Under the deck of a rail trolley, a threaded boss takes the load of the push handle. This piece carries that load sideways into the stiff parts of the deck. Distances are from the deck's centre line outward, and down from its underside.

- Inboard neighbour: a lengthwise steel rib, outer face at 57.3, 26 deep.
- Outboard neighbour: the deck's folded lip, inner face at 148, 16 deep, inside bend radius 2.
- Boss: 18 diameter, 17 long, centred at 130; its side touches this piece's face.
- A flat bracket is bolted under the boss. It covers everything from 116 outward, with its top 17 down.
- Load: the boss pulls down with 265 N when someone leans on the handle, and pulls or pushes with up to 400 N when the handle is pushed sideways.
- Outdoor use, 400 pieces a year.

A plate on edge between rib and lip is the shortest path for the boss's pull. If the rib took it all, the moment there would be 400 N x 73 mm = 29 N m. At the rib's own depth of 26, a 2 mm plate has 225 mm³ and sees 130 MPa, which S355 bears easily; the lip's share lowers it.

The bracket under the boss leaves only 17 mm of height from 116 outward. So the lower edge slopes up from near the rib to a depth of 15 at 114, and stays there to the lip. That leaves 2 mm over the bracket. The outer end stops 0.3 short of the lip, and its top corner is cut off by 2 mm to clear the bend. Both ends and the face beside the boss are left plain for welding. It is laser-cut and tumbled, with no bend or hole.

The model, in build123d:

```python
"""Frame gusset. Its ends are welded to a rib and to the deck's lip, and its face to a rear boss."""

from build123d import *

WHEEL_W = 92
BEARING_SUNK = 6
SHORT_SPACER = 12
FORK_T = 3
FORK_PLAY = 0.3  # a side, to let a wheel into its fork
FORK_IN = WHEEL_W / 2 - BEARING_SUNK + SHORT_SPACER + FORK_PLAY
FORK_OUT = FORK_IN + FORK_T
DECK_T = 2
DECK_LIP = 18
DECK_HALF = 150
RIB_H = 26
RIB_Y = FORK_OUT + DECK_T / 2
RIB_END, RIB_PLAY = DECK_LIP - DECK_T - 1, 0.3  # depth of the outer end, and its gap to the lip
CROSS_RIB_KNEE = 114
GUSSET_FLAT = 65


def outline(corners):
    """A flat face through corners (x, y) or (x, y, radius)."""
    face = Face(Wire.make_polygon([c[:2] for c in corners]))
    for x, y, r in (c for c in corners if len(c) == 3):
        face = face.fillet_2d(r, [face.vertices().sort_by_distance((x, y, 0))[0]])
    return face


def rib_plate(corners):
    with BuildPart() as rib:
        with BuildSketch():
            add(outline(corners))
        extrude(amount=DECK_T)
    return rib.part


LIP_Y = DECK_HALF - DECK_T - RIB_PLAY
AT_LIP = [(CROSS_RIB_KNEE, -RIB_END, 6), (LIP_Y, -RIB_END), (LIP_Y, -DECK_T), (LIP_Y - DECK_T, 0)]  # the outer end, clear of the lip's bend

y = RIB_Y + DECK_T / 2

result = rib_plate([(y, 0), (y, -RIB_H), (GUSSET_FLAT, -RIB_H, 4), *AT_LIP])
```
